- One of two equal fingers of a gripper that cuts a stalk and holds it. Datum: root end z = 0, inner face y = 0, middle x = 0.
- Jaw: lies on the inner face up to z = 17, 14 wide; M3 threads at z = 4.5 and 12.5; 2 mm dowels at (x, z) = (-4.5, 4.5) and (4.5, 14.5).
- Blade: needs a flat seat at x = 6 on one finger and x = -6 on the other, from z = 31 to 63; two M2 screws at z = 34 and 60, y = 4.
- Sprung pad, centred at z = 47: slides 4 mm toward the inner face on two shoulder screws, 4 across and 12 long under the head, 17 apart. Its spring is 8 across and 11 long at rest, 7 when pushed in.
- Loads: 90 N at the blade, up to z = 58, and 30 N at the pad.
- Sap, damp. 4,000 a year.

The shoulder screws settle the thickness: 12 mm less 4 mm of travel leaves 8. The outline is laser-cut from 8 mm 6061-T6 plate, 22 mm wide at the jaw and tapering to 12 at the tip. Both tip edges are cut with stock and milled flat. Threads for the blade run through from edge to edge, so one part serves both sides.

The spring sits in a pocket 8.4 mm across and 7 deep, so the pad can come right up to the finger. That leaves a 1 mm floor and two 1.8 mm walls, the weakest place. A cut at z = 58 puts 83 N on the outer blade screw. Even without the floor, the two walls would bear that with 83 x 13 / 38 = 28 MPa, far below yield.

Screws alone would let the finger shift in their 3.4 mm holes and spoil the blades' gap. Two reamed dowel holes fix it, set diagonally. The shoulder screws run in 4.2 mm holes. Anodising protects the finger from sap.

The part in CadQuery (millimetres):

```python
"""Finger. Lies along Z, with its inner face at Y0."""

import cadquery as cq

CLEAR = {2: 2.4, 2.5: 2.9, 3: 3.4, 4: 4.5, 5: 5.5, 6: 6.6}
PAD_TRAVEL = 4
GUIDE_HOLE = 4.2
GUIDE_SPAN = 17
PAD_FITTED = 11
PAD_POCKET = 8.4
FINGER_T = 8
FINGER_ROOT = 22
FINGER_H = 12
FINGER_L = 63
FINGER_HOLES = (4.5, 12.5)
FINGER_TAPER = (17, 31)
BLADE_Z = 47
BLADE_HOLES = 26
FINGER_DOWEL = 2
FINGER_DOWELS = ((-4.5, 4.5), (4.5, 14.5))  # between finger and jaw


def finger_outline():
    half = [(FINGER_ROOT / 2, 0), (FINGER_ROOT / 2, FINGER_TAPER[0]), (FINGER_H / 2, FINGER_TAPER[1]), (FINGER_H / 2, FINGER_L)]
    return half + [(-x, z) for x, z in half[::-1]]


PAD_SEAT = (0, BLADE_Z)  # on the finger's inner face
GUIDES = [(0, BLADE_Z + side * GUIDE_SPAN / 2) for side in (1, -1)]

part = (
    cq.Workplane("XZ")
    .polyline(finger_outline())
    .close()
    .extrude(-FINGER_T)
    .pushPoints([(0, z) for z in FINGER_HOLES])
    .hole(CLEAR[3])
    .pushPoints(FINGER_DOWELS)
    .hole(FINGER_DOWEL)
    .pushPoints(GUIDES)
    .hole(GUIDE_HOLE)
    .pushPoints([PAD_SEAT])
    .hole(PAD_POCKET, PAD_FITTED - PAD_TRAVEL)
    .copyWorkplane(cq.Workplane("YZ", origin=(FINGER_ROOT / 2, 0, 0)))
    .pushPoints([(FINGER_T / 2, BLADE_Z + side * BLADE_HOLES / 2) for side in (1, -1)])
    .hole(2)
)

result = part
```
